Closes a nano servo's gears, guides its output and bolts it to a chassis. Datum: output axis and lower joint face; mm.

- Middle case: x −4.0 to 11.2, y ±4.5. Its spigot is a slot shape 7.06 wide, centres at x 0 and 7.0, 0.5 high.
- Output bush: 4.62 across, z 6.15 to 7.5; 200 N at stall. The 3.985 shaft passes out; the horn turns above z 8.3.
- Pins: 1.0 at (4.34, −0.30), ending at z 6.75, 140 N; 0.5 at (7.78, −1.56), ending at z 2.4.
- Gears: output axis, 6.96 across to z 6.05; long pin, 6.22 to z 0.45, 5.99 to z 2.85, then 2.96 to z 6.05; short pin, 4.2 to z 1.24; motor shaft at (8.1, 1.0), 1.42 to z 1.15. End play 0.1, short pin 0.06.
- Stop: 0.8 pin at radius 2.78, top z 6.7, halted 100° either side of −x; 194 N at stall.
- M1.2 screws from below at (−2.95, 3.45), (10.15, −3.45), reaching z 2.2.
- Chassis: M1.4 screws at (−1.4, 7.05), (8.6, 7.05); ledge z 0.8.
- Mud, splashes; 5,000 a year.

The long pin and the stop pin bear on short faces, and these decide the material. Only 0.45 mm of the long pin's upper end bears in the case, so 140 N gives about 310 MPa; 7075-T6 carries that and 6061-T6 would yield. The stop pin also bears on 0.45 mm, with 194 N, and touches the wider groove's end only on a narrow strip. There 7075-T6 dents by about 0.01 mm, which shifts the stop by about 0.2°; 6061-T6 would dent about three times as deep.

The case is milled from solid, with all gear pockets and seats cut from the open side in one set-up, which keeps the centre distances true. Above the slot-shaped gear room, each taller gear has a plain round pocket. The ceilings set the end play on both pins.

A round tower, 7.9 mm across, surrounds the upper part of the output gear with 0.40 mm of wall. It ends at z 7.8, clear of the horn. A lip above the bush's seat stops the bush, and the shaft passes it through a 4.05 mm hole.

The stop groove is 1.5 mm wide and swept 92.8° each way; with the play beside the pin, contact comes at 100°. It opens into the bush's seat, so the bush is held all round only above it.

The lugs are 3.9 mm deep with filleted roots and 1.6 mm holes. Black anodising protects the outside.

The model, in CadQuery:

```python
"""Top case. Here z = 0 is the servo's base, 13.8 mm below the brief's datum, the lower joint face; x and y are the brief's."""

import math
import cadquery as cq

CASE_L, CASE_W, CORNER_R = 15.2, 9.0, 0.6
CABLE_END = -4.0
MOTOR_END = CABLE_END + CASE_L
CASE_MID = CABLE_END + CASE_L / 2
SIDE = CASE_W / 2
UPPER_SEAM = 13.8
DECK_TOP = 18.5
EDGE = 0.15
SEAM_EDGE = 0.06  # the broken edge that marks each seam
TOWER_R, TOWER_TOP, TOWER_ROOT_R = 3.95, 21.6, 0.2
STEP_X, STEP_R, STEP_TOP = 3.35, 2.95, 21.1
LUG_PITCH, LUG_Y, LUG_R, LUG_DEPTH = 10.0, 7.05, 1.5, 3.9
LUG_LEAN, LUG_ROOT_R = 6, 1.05
LUG_HOLE, LUG_CHAMFER = 1.6, 0.2  # clearance for the chassis' M1.4 screws
LUGS = [(CASE_MID + way * LUG_PITCH / 2, LUG_Y) for way in (-1, 1)]
WINDOW_TOP = 13.2
SCREW_D = 1.2
SCREW_PITCH = 0.25
SCREW_INSET = 1.05
SCREWS = [(CABLE_END + SCREW_INSET, SIDE - SCREW_INSET), (MOTOR_END - SCREW_INSET, SCREW_INSET - SIDE)]
SCREW_TAP_DEPTH = 2.8
SCREW_DRILL_DEPTH = 3.6
SCREW_CORE = SCREW_D - SCREW_PITCH
MOTOR_AT = (8.1, 1.0)
MOTOR_FACE = WINDOW_TOP
MESHES = [  # module, pinion, wheel, face
    (0.12, 9, 34, 0.4),  # motor pinion to first gear
    (0.12, 10, 51, 0.45),  # first gear to second
    (0.15, 13, 44, 0.7),  # second gear to third
    (0.18, 16, 32, 1.3),  # third gear to fourth
    (0.2, 12, 30, 3.0),  # fourth gear to output
]
WHEEL_GAP = 0.2
STACK_PLAY = 0.1  # of each stack of two gears
MAIN_PIN_REACH, MAIN_PIN_TURN = 4.35, -4  # from the output axis, turned away from the motor
MAIN_PIN_D, MAIN_PIN_L, MAIN_PIN_FOOT = 1.0, 9.0, 11.55
SHORT_PIN_D, SHORT_PIN_L, SHORT_PIN_FOOT = 0.5, 3.0, MOTOR_FACE  # pressed down until it stands on the motor
PIN_HEADROOM = 0.05
MAIN_PIN_SLIP, SHORT_PIN_SLIP = 0.02, 0.03  # in the top case
OUTPUT_AT = (0.0, 0.0)
MAIN_PIN_AT = (MAIN_PIN_REACH * math.cos(math.radians(MAIN_PIN_TURN)), MAIN_PIN_REACH * math.sin(math.radians(MAIN_PIN_TURN)))
CENTRES = [module * (pinion + wheel) / 2 for module, pinion, wheel, _ in MESHES[:2]]
LEVELS = [UPPER_SEAM + sum(face + WHEEL_GAP for *_, face in MESHES[1:k]) for k in range(1, len(MESHES))]
WHEEL_FOOT = [LEVELS[1], *LEVELS]
WHEEL_TOP = [foot + face for foot, (*_, face) in zip(WHEEL_FOOT, MESHES)]


def meeting_point(a, from_a, b, from_b):
    """The point at these distances from a and b, to the right of the line from a to b."""
    span = math.dist(a, b)
    angle = math.atan2(b[1] - a[1], b[0] - a[0]) - math.acos((from_a**2 + span**2 - from_b**2) / (2 * from_a * span))
    return (a[0] + from_a * math.cos(angle), a[1] + from_a * math.sin(angle))


SHORT_PIN_AT = meeting_point(MAIN_PIN_AT, CENTRES[1], MOTOR_AT, CENTRES[0])
TOP_BUSH_D = 4.6
TOP_BUSH_TOP = 21.3
SHAFT_HOLE = 4.05
STOP_ANGLE = 100
STOP_R = 2.78
STOP_PIN_D = 0.8
STOP_GROOVE_W, STOP_GROOVE_TOP = 1.5, 20.65
STOP_SWEEP = STOP_ANGLE - math.degrees((STOP_GROOVE_W - STOP_PIN_D) / 2 / STOP_R)
ROOM_R, ROOM_END_X, ROOM_CEILING, TOWER_CEILING = 3.55, 7.0, 15.1, 20.0
FIRST_POCKET_R, FOURTH_POCKET_R, PINION_POCKET_R = 2.16, 3.08, 1.56
FOURTH_CEILING = WHEEL_TOP[3] + WHEEL_GAP + STACK_PLAY
PINION_CEILING = WHEEL_TOP[4] + STACK_PLAY
PIN_LEAD_IN = 0.1
DRILL_POINT = 140


def level(z):
    return cq.Workplane("XY", origin=(0, 0, z))


def cylinder(at, radius, foot, top):
    return level(foot).moveTo(*at).circle(radius).extrude(top - foot)


def drilled(d, depth):
    """What a drill takes out of a blind hole, from z = 0 upward."""
    tip = depth + d / 2 / math.tan(math.radians(DRILL_POINT / 2))
    return (
        cq.Workplane("XZ")
        .polyline([(0, 0), (d / 2, 0), (d / 2, depth), (0, tip)])
        .close()
        .revolve(360, (0, 0, 0), (0, 1, 0))
    )


def body(foot, top):
    return (
        cq.Workplane("XY", origin=(CASE_MID, 0, foot))
        .box(CASE_L, CASE_W, top - foot, centered=(True, True, False))
        .edges("|Z")
        .fillet(CORNER_R)
    )


def lugged_body(foot, top):
    """The body with both lugs; each lug's outer root blends straight into the body's corner."""
    lean = math.radians(LUG_LEAN)
    centre, corner = cq.Vector(*LUGS[1]), cq.Vector(MOTOR_END - CORNER_R, SIDE - CORNER_R)
    outward, inward = cq.Vector(math.cos(lean), math.sin(lean)), cq.Vector(-math.cos(lean), math.sin(lean))
    across = outward.dot(centre - corner) + LUG_R + LUG_ROOT_R
    along = math.sqrt((CORNER_R + LUG_ROOT_R) ** 2 - across**2)
    outer_root = corner + outward * across + cq.Vector(-math.sin(lean), math.cos(lean)) * along
    blend = corner + (outer_root - corner).normalized() * CORNER_R
    root_y = SIDE + LUG_ROOT_R
    inner_root = cq.Vector(centre.x - (LUG_R + LUG_ROOT_R + (LUG_Y - root_y) * math.sin(lean)) / math.cos(lean), root_y)
    lug_start = centre + outward * LUG_R
    lug_end = centre + inward * LUG_R
    inner_start = inner_root - inward * LUG_ROOT_R
    return (
        level(foot)
        .moveTo(CASE_MID, -SIDE)
        .lineTo(corner.x, -SIDE)
        .tangentArcPoint((MOTOR_END, -corner.y), relative=False)
        .lineTo(MOTOR_END, corner.y)
        .tangentArcPoint(blend, relative=False)
        .tangentArcPoint(outer_root - outward * LUG_ROOT_R, relative=False)
        .lineTo(lug_start.x, lug_start.y)
        .tangentArcPoint(lug_end, relative=False)
        .lineTo(inner_start.x, inner_start.y)
        .tangentArcPoint((inner_root.x, SIDE), relative=False)
        .lineTo(CASE_MID, SIDE)
        .close()
        .extrude(top - foot)
        .mirror("YZ", (CASE_MID, 0, 0), union=True)
    )


def step_outline(z, grow=0.0):
    """The tower's lower step: two rounds and their tangents."""
    lean, tower_r, step_r = math.asin((TOWER_R - STEP_R) / STEP_X), TOWER_R + grow, STEP_R + grow
    wide = (tower_r * math.sin(lean), tower_r * math.cos(lean))
    narrow = (STEP_X + step_r * math.sin(lean), step_r * math.cos(lean))
    return (
        level(z)
        .moveTo(*wide)
        .threePointArc((-tower_r, 0), (wide[0], -wide[1]))
        .lineTo(narrow[0], -narrow[1])
        .threePointArc((STEP_X + step_r, 0), narrow)
        .close()
    )


def stop_groove():
    sweep = math.radians(STOP_SWEEP)
    inner, outer = STOP_R - STOP_GROOVE_W / 2, STOP_R + STOP_GROOVE_W / 2
    x, y = -math.cos(sweep), math.sin(sweep)
    return (
        level(TOWER_CEILING)
        .moveTo(outer * x, outer * y)
        .threePointArc((-outer, 0), (outer * x, -outer * y))
        .tangentArcPoint((inner * x, -inner * y), relative=False)
        .threePointArc((-inner, 0), (inner * x, inner * y))
        .tangentArcPoint((outer * x, outer * y), relative=False)
        .close()
        .extrude(STOP_GROOVE_TOP - TOWER_CEILING)
    )


def top_pin_seats():
    """Place, diameter, mouth and depth of the two pin seats in the top case."""
    return [
        (MAIN_PIN_AT, MAIN_PIN_D + MAIN_PIN_SLIP, PINION_CEILING, MAIN_PIN_FOOT + MAIN_PIN_L + PIN_HEADROOM - PINION_CEILING),
        (SHORT_PIN_AT, SHORT_PIN_D + SHORT_PIN_SLIP, ROOM_CEILING, SHORT_PIN_FOOT + SHORT_PIN_L + WHEEL_GAP - ROOM_CEILING),
    ]


step = (
    step_outline(DECK_TOP - 2 * EDGE, TOWER_ROOT_R + EDGE)
    .extrude(2 * EDGE)
    .union(step_outline(DECK_TOP).extrude(STEP_TOP - DECK_TOP))
)
step_root = step.faces("|Z").faces(">Z[-2]").val().innerWires()[0]
step = step.newObject(step_root.Edges()).fillet(TOWER_ROOT_R)
step = step.faces(">Z").edges().chamfer(EDGE).intersect(body(UPPER_SEAM, TOWER_TOP))

tower = cylinder(OUTPUT_AT, TOWER_R, DECK_TOP - 2 * EDGE, TOWER_TOP).faces(">Z").edges().chamfer(EDGE)

# Deck with its lugs, which end short of the seam
lug_foot = DECK_TOP - LUG_DEPTH
case = (
    lugged_body(lug_foot, DECK_TOP)
    .faces(">Z")
    .edges()
    .chamfer(EDGE)
    .union(body(UPPER_SEAM, lug_foot).faces("<Z").edges().chamfer(SEAM_EDGE))
    .faces(">Z")
    .workplane(origin=(0, 0, DECK_TOP))
    .pushPoints(LUGS)
    .cskHole(LUG_HOLE, LUG_HOLE + 2 * LUG_CHAMFER, 90)
)

# Tower in two steps
case = case.union(step).union(tower)

# Gear room, with a pocket for each gear that stands higher
case = case.cut(
    level(UPPER_SEAM)
    .moveTo(ROOM_END_X / 2, 0)
    .slot2D(ROOM_END_X + 2 * ROOM_R, 2 * ROOM_R)
    .extrude(ROOM_CEILING - UPPER_SEAM)
)
for at, radius, ceiling in (
    (SHORT_PIN_AT, FIRST_POCKET_R, ROOM_CEILING),
    (MAIN_PIN_AT, FOURTH_POCKET_R, FOURTH_CEILING),
    (MAIN_PIN_AT, PINION_POCKET_R, PINION_CEILING),
    (OUTPUT_AT, ROOM_R, TOWER_CEILING),
    (OUTPUT_AT, TOP_BUSH_D / 2, TOP_BUSH_TOP),
    (OUTPUT_AT, SHAFT_HOLE / 2, TOWER_TOP),
):
    case = case.cut(cylinder(at, radius, UPPER_SEAM, ceiling))

# Groove of the stop pin
case = case.cut(stop_groove())

# Seats of the gear pins
for at, d, mouth, depth in top_pin_seats():
    lead_in = cq.Solid.makeCone(d / 2 + PIN_LEAD_IN, d / 2, PIN_LEAD_IN, cq.Vector(*at, mouth))
    case = case.cut(drilled(d, depth).translate((*at, mouth))).cut(cq.Workplane(obj=lead_in))

# Tapped holes for the case screws
for at in SCREWS:
    case = case.cut(drilled(SCREW_CORE, SCREW_DRILL_DEPTH).translate((*at, UPPER_SEAM)))
    case = case.cut(cylinder(at, SCREW_D / 2, UPPER_SEAM, UPPER_SEAM + SCREW_TAP_DEPTH))

result = case
```
